Side member of a rocker that carries a robot's drive wheel. Datum: the floor under the axle; (rearward, up) in mm.
- Gearbox: 30 mm spigot at (0, 100); M8 bolts at (±73, 89) and (±73, 135).
- The motor's lower end is at 149 height. Its brake, 50 across, tops out at 72, centred 39 forward. Both overlap the plate's plane.
- Pivot: 12 mm bush at (100, 57.3), in line with one on the opposite plate.
- Travel stop: fixed 20 mm rubber buffer at (-108, 57.3). The rocker turns 2 degrees with the wheel raised, 3.3 lowered.
- Damper: a fixed 40 mm cork-lined disc, centred on the buffer, is pressed on the plate's outer face with 120 N. It needs flat metal round the slot over the whole swing.
- Rear cross member: tab 40 wide, underside at (192, 128), joined permanently. Its channel, 102 long and centred on the tab, stands against the plate's inner face from 104 to 131.4 height.
- Wheel guard: M5 bolts at (±119, 106) and (±119, 128).
- A fixed deck, top at 76.4, starts 164 behind the axle.
- The tyre can push up with 380 N, 82 outside the plate.
- 24 a year.

The tyre stands well outside the plate, so the load twists it: 380 N × 82 mm = 31.2 N m. Steel plate of 7.94 mm also gives the M8 threads about a full diameter of length and welds to the cross member. Two 32 × 38 mm windows flank the axle. Beside one, 32 mm of metal remains, and the twist there is 31,200 / (0.246 × 32 × 7.94²) = 63 MPa.

The outline is laser-cut round its neighbours. The belly clears the brake by 4 mm, the top edge stays 3 mm under the motor, and the tail rises over the deck. A slot 23 mm wide and 39 mm high lets the buffer set both ends of the swing. The tab drops into an open notch that locates the plate for welding. Welding pulls the plates, so the two bush seats are reamed in line afterwards. Cut at the finished 12 mm, they would leave the reamer nothing to cut: the laser cuts them at 11 mm, and after welding they are bored in line to 11.8 mm, then reamed to 12 mm.

CAD program (build123d, mm):

```python
"""Motor plate. A side of the rocker, drawn with x rearward and y up from the floor under the axle, and its thickness centred on z = 0; its belly clears the brake, and its tail passes over the rear deck."""

import math
from build123d import *

MOTOR_PLATE_T = 7.94
BASE_FOOT = 70
TUBE = 25.4
RAIL_Z = BASE_FOOT - TUBE / 2
SWING_PIVOT, SWING_STOP, SWING = 100, -108, (-2, 3.3)  # rearward of the axle; degrees with the tyres raised, and lowered
SWING_L = 102
SWING_FOOT = 104
SWING_TAB = 40
PIVOT_BUSH_D, SEAT_STOCK = 12, 1  # the bush seat is cut undersize by the stock, then bored and reamed in line after welding
BUFFER = (20, 10)
STOP_SLOT_W = 23
WHEEL_R = 100
GEARBOX_BOLTS = [(y, z) for y in (-73, 73) for z in (89, 135)]
GEARBOX_PILOT = 30
MOTOR_FOOT = 149
BRAKE_TOP = 72
WHEEL_GUARD_BOLTS = [(y, z) for y in (-119, 119) for z in (106, 128)]
CASTOR_Y = (-201, 192)
CASTOR_H = 128


def sin(degrees):
    return math.sin(math.radians(degrees))


def outline(corners, inset=0):
    """A polygon of (u, v) or (u, v, radius) corners, drawn in by inset."""
    turn = sum(a[0] * b[1] - a[1] * b[0] for a, b in zip(corners, [*corners[1:], corners[0]]))
    with BuildSketch() as shape:
        Polygon(*[c[:2] for c in corners[:: 1 if turn > 0 else -1]], align=None)
        for u, v, radius in (c for c in corners if len(c) > 2):
            fillet(shape.vertices().sort_by_distance((u, v, 0))[0], radius)
        if inset:
            offset(amount=-inset)
    return shape.sketch


nose, jaw, chin, belly, foot, top = SWING_STOP - 24, SWING_STOP + 24, 29, BRAKE_TOP + 4, 41, MOTOR_FOOT - 3
heel, tail, ledge = SWING_PIVOT + 18, CASTOR_Y[1] + SWING_L / 2 + 4, CASTOR_H + 9
low, high = (RAIL_Z + (SWING_PIVOT - SWING_STOP) * sin(angle) for angle in SWING)
with BuildPart() as plate:
    with BuildSketch():
        add(outline([(nose, chin, 22), (jaw, chin, 22), (jaw, belly, 8), (40, belly, 20), (SWING_PIVOT - 14, foot, 14), (heel, foot, 14), (heel + 20, 92, 12), (tail, SWING_FOOT - 4, 4),
                     (tail, ledge, 4), (heel + 20, ledge, 20), (85, top, 20), (nose, top, 8)]))
        with Locations((SWING_PIVOT, RAIL_Z)):
            Circle((PIVOT_BUSH_D - SEAT_STOCK) / 2, mode=Mode.SUBTRACT)
        with Locations((SWING_STOP, (low + high) / 2)):
            SlotOverall(high - low + BUFFER[0], STOP_SLOT_W, rotation=90, mode=Mode.SUBTRACT)
        with Locations((CASTOR_Y[1], CASTOR_H)):  # the cross member's tab lies in here
            Rectangle(SWING_TAB + 0.3, 20, align=(Align.CENTER, Align.MIN), mode=Mode.SUBTRACT)
        with Locations((-42, 111), (42, 111)):
            RectangleRounded(32, 38, 10, mode=Mode.SUBTRACT)
        with Locations((0, WHEEL_R)):
            Circle(GEARBOX_PILOT / 2 + 0.15, mode=Mode.SUBTRACT)
        with Locations(*GEARBOX_BOLTS):
            Circle(4, mode=Mode.SUBTRACT)
        with Locations(*WHEEL_GUARD_BOLTS):
            Circle(2.5, mode=Mode.SUBTRACT)
    extrude(amount=MOTOR_PLATE_T / 2, both=True)

result = plate.part
```
